- Side plate of a robot's litter claw, one on each side. It carries the ends of both jaw shafts and, on one side, the motor. Datum: the claw's mounting face and centre line.
- Jaw shafts: 17 mm either side, 36.25 mm up, in flanged plastic bushes of 10 mm outside diameter.
- Motor: on the centre line, 14 mm up, with a 9 mm pilot and two M3 screws 17 mm apart. Its pinion drives a gear on a jaw shaft at 28 mm centres.
- Cross bar between the plates: M3 screws at 30.5 and 39.5 mm up, heads flush.
- Mounting block: M3 screws 26 mm either side, 13 mm up.
- Outside: gears 36 mm across on the jaw shafts, under a cover that needs a closed back and one M3 thread 52 mm up. On the side without the motor, the two jaw shafts' gears mesh at 34 mm centres.
- Gear force up to 270 N. Wet grit. 80 a year.

Gear centres decide how this is made. A 4 mm 6061-T6 plate is cut by laser, but the two 10 mm bush seats and the 9 mm motor seat are drilled and reamed afterwards, because a laser edge is too rough to hold 28 and 34 mm between gears.

Both sides use the same plate. The motor's holes stay in the one without a motor, where a lead can pass. That means one drawing and no left and right to mix up.

The outline is 75 mm wide and follows the gears, with 2.5 mm beyond their tips. The cover shares it, so the plate closes the cover's back all round its edge. But on the side without a motor, the open 9 mm hole and the two open 3.4 mm screw holes would let wet grit through to the gears. So all three are filled there with neutral-cure silicone sealant, the large one round the lead, before the gears are greased and the cover goes on. To take that plate off the lead, the sealant is cut out and later renewed.

Screws for the motor and the cross bar are countersunk, since gears turn just above them. A gear force of 270 N on a seat of 10 x 4 mm is 7 MPa.

CAD program (CadQuery, mm):

```python
"""Claw cheek. x runs sideways from the claw's centre line, y up from its mounting face, and z outward from the plate's inner face."""

import math
import cadquery as cq

CLAW_BODY = (56, 64, 26)
CLAW_BRIDGE = 18
CHEEK_T = 4
BRIDGE_PITCH = 9
CHEEK_SCREW = (26, 13)
CLAW_MOTOR_Z = 14
CLAW_MOTOR_PCD = 17
CLAW_MOTOR_PILOT = 9
MODULE = 1
JAW_TEETH = 34
PINION_TEETH = 22
JAW_Y = MODULE * JAW_TEETH / 2
JAW_Z = CLAW_MOTOR_Z + math.sqrt((MODULE * (JAW_TEETH + PINION_TEETH) / 2) ** 2 - JAW_Y ** 2)
JAW_BUSH = (8, 10, 5.5, 15)
GUARD_WALL = 1.5
GUARD_SCREW_Z = 52
CLEAR = {2: 2.4, 2.5: 2.9, 3: 3.4, 4: 4.5, 5: 5.5, 6: 6.6, 8: 9, 10: 11, 16: 17}
SIDES = (-1, 1)


def both(points):
    """Each point and its image across the centre line."""
    return [(s * x, y) for x, y in points for s in SIDES]


SUNK_HEAD = 2.24

BRIDGE_Z = CLAW_BODY[2] + CLAW_BRIDGE / 2


def bridge_screws(z=BRIDGE_Z):
    return [(0, z + s * BRIDGE_PITCH / 2) for s in SIDES]


def gear_case_outline(wall=0):
    """Shared by the plate and the gears' cover."""
    reach = MODULE * (JAW_TEETH + 2) / 2 + 1 + GUARD_WALL - wall
    bottom, top = wall - 0.5, JAW_Z + reach
    return (
        cq.Sketch()
        .push([(0, (bottom + top) / 2)])
        .rect(2 * (JAW_Y + reach), top - bottom)
        .reset()
        .vertices()
        .fillet(reach - 1)
    )


# The outline is cut off flat at the mounting face, y = 0.
below = cq.Workplane("XY").box(100, 10, 3 * CHEEK_T).translate((0, -5, 0))
plate = cq.Workplane("XY").placeSketch(gear_case_outline()).extrude(CHEEK_T).cut(below)

# On the side without a motor, the motor's three holes are filled with silicone sealant, the large one round the lead.
result = (
    plate
    .copyWorkplane(cq.Workplane("XY", origin=(0, 0, CHEEK_T)))
    .pushPoints(both([CHEEK_SCREW]))
    .hole(CLEAR[3])
    .pushPoints(both([(JAW_Y, JAW_Z)]))
    .hole(JAW_BUSH[1])
    .pushPoints([(0, CLAW_MOTOR_Z)])
    .hole(CLAW_MOTOR_PILOT)
    .pushPoints(both([(CLAW_MOTOR_PCD / 2, CLAW_MOTOR_Z)]) + bridge_screws())
    .cskHole(CLEAR[3], SUNK_HEAD * 3, 90)
    # M3 thread, at its full diameter
    .pushPoints([(0, GUARD_SCREW_Z)])
    .hole(3)
)
```
